Join a drone's flap to its wing so that it swings 5° up and 60° down about the lower surface. The undersides of the two plastic skins lie in line, their edges 1 mm apart, over the flap's length of 659 mm; an aileron starts 3 mm beyond its outer end. The skins are 0.7 mm thick on the wing and 0.5 mm on the flap. At 18 m/s the air loads the flap with about 7 N, and the servo's link pushes it aft with up to 33 N, at 60° down, at one point 320 mm from the inner end. The servo has 0.5 N m for everything, of which the air takes 0.17. Nothing should stand more than 0.5 mm proud of the underside. Volume is 80 a year.

Skins this thin offer nothing to hold a pin or a knuckle, so the hinge should be spread over the whole length. A strip of woven aramid glued under both skins does that. It is 0.3 mm thick, bends with little effort and has no play.

It is cut flat by laser, 655 mm long, which leaves 2 mm free at each end, and about 21 mm wide. Each leg has 10 mm under its skin. The middle millimetre stays dry, since glue there would make it stiff and crack.

The link's 33 N is the hard spot. On the wing's leg it is shear: even if only 25 mm of the leg takes it, that is 33 / 250 = 0.13 MPa in the glue. The flap's leg has it harder. At 60° down the link pushes the flap off the strip with 33 × sin 60° = 29 N, which peels the glue from the leg's front edge with 29 / 25 = 1.2 N/mm. A brittle epoxy can let go at that, so the glue must be a toughened one, and a sample on the flap's plastic should hold 2.5 N/mm in peel before the first flap is hung. The strip is drawn in its bent form, with the flap 48° down.

CAD program (FreeCAD, mm):

```python
"""Flap hinge."""

import math

import FreeCAD as App
import Part
from FreeCAD import Vector

FLAP_START, FLAP_END = 100, 759
FLAP_DRAWN = 48
HINGE_GAP = 0.5
HINGE_LEG = 10
HINGE_T = 0.3

film_length = FLAP_END - FLAP_START - 4
hinge_radius = HINGE_GAP / math.tan(math.radians(FLAP_DRAWN / 2))


def side(z):
    """One face of the strip in section: a leg, the bend and the other leg."""
    x = -film_length / 2

    def bend(angle):
        a = math.radians(angle)
        return Vector(x, -HINGE_GAP + (hinge_radius + z) * math.cos(a), -hinge_radius + (hinge_radius + z) * math.sin(a))

    start = Vector(x, -HINGE_GAP - HINGE_LEG, z)
    end = App.Rotation(Vector(1, 0, 0), -FLAP_DRAWN).multVec(Vector(x, HINGE_GAP + HINGE_LEG, z))
    first, middle, last = bend(90), bend(90 - FLAP_DRAWN / 2), bend(90 - FLAP_DRAWN)
    edges = [
        Part.LineSegment(start, first).toShape(),
        Part.Arc(first, middle, last).toShape(),
        Part.LineSegment(last, end).toShape()]
    return start, end, edges


outer_start, outer_end, outer = side(0)
inner_start, inner_end, inner = side(-HINGE_T)
profile = Part.Wire([
    *outer, Part.LineSegment(outer_end, inner_end).toShape(),
    *reversed(inner), Part.LineSegment(inner_start, outer_start).toShape()])
strip = Part.Face(profile).extrude(Vector(film_length, 0, 0))

result = strip
Part.show(result)
```
